The air port of a washdown motor stays shut except when dry air at 0.1 bar is fed in, and this part shuts it, under hot jets and caustic. The port is an M6 thread through a wall 10.9 mm thick, square to a small flat of 13.3 × 15 mm on the housing. A silicone ring, 8 mm inside, 11.4 mm outside and 1 mm thick, seals on the flat and should be held at 0.8 mm; the fitter tightens the plug to 1.5 N m with an 8 mm key or spanner, and 1,000 a year are built.

Pressure is no load here: 0.1 bar on the M6 hole pushes with 0.3 N. Cleaning decides the shape, and 316 the material.

A socket head would fill with dirt, so the head is an outside hexagon, 8 mm across flats. It stands on a collar 11.4 mm across, level with the seal, and a cone leads from collar to hexagon, so the only ledges are those under the flats, 0.6 mm wide at most and open outward.

Under the collar a step 8 mm across lands on the housing. It stops the plug on metal and leaves the ring 0.8 mm, a squeeze of 20%, which a strong hand can't exceed.

The shank is 10 mm long and ends within the wall. Its first 2.5 mm are undercut to 4.4 mm, so the thread doesn't hold the step off its seat. The plug is threaded on the bar, then turned round for its head; the hexagon is milled and the whole polished.

The model, in OpenSCAD:

```openscad
// Port plug.

$fn = 96;

LEAD_IN = 0.5;  // height of the chamfer on top of the hexagon
EDGE = 0.3;  // broken edge
PORT_D = 6;  // air port M6
PLUG_COLLAR_D = 11.4;
PLUG_SEAL_GAP = 0.8;
PLUG_COLLAR_H = 1.7;
PLUG_CONE_H = 3.2;
PLUG_TOP = 8.2;
PLUG_FLATS = 8;
PLUG_SHANK_L = 10;
PLUG_RELIEF_D = 4.4;  // DIN 76 undercut
PLUG_RELIEF_L = 2.5;
PLUG_STOP_D = 8;
PLUG_CORNERS = 9.2;

PLUG_HEAD = [
    [PLUG_FLATS / 2 - EDGE, PLUG_TOP],
    [PLUG_CORNERS / 2, PLUG_TOP - LEAD_IN],
    [PLUG_CORNERS / 2, PLUG_CONE_H],
    [PLUG_COLLAR_D / 2, PLUG_COLLAR_H],
    [PLUG_COLLAR_D / 2, PLUG_SEAL_GAP]
];
PLUG_SHANK = [
    [PLUG_STOP_D / 2, PLUG_SEAL_GAP],
    [PLUG_STOP_D / 2, 0],
    [PLUG_RELIEF_D / 2, 0],
    [PLUG_RELIEF_D / 2, -PLUG_RELIEF_L],
    [PORT_D / 2, -PLUG_RELIEF_L],
    [PORT_D / 2, 0.7 - PLUG_SHANK_L],
    [PORT_D / 2 - 0.7, -PLUG_SHANK_L]
];

// Everything outside the hexagon, above the cone.
module hexagon_cutter() {
    translate([0, 0, PLUG_CONE_H])
        linear_extrude(PLUG_TOP)
            difference() {
                circle(d = PLUG_COLLAR_D);
                circle(r = PLUG_FLATS / 2 / cos(30), $fn = 6);
            }
}

module plug() {
    difference() {
        rotate_extrude()
            polygon(concat([[0, PLUG_TOP]], PLUG_HEAD, PLUG_SHANK, [[0, -PLUG_SHANK_L]]));
        hexagon_cutter();
    }
}

plug();
```
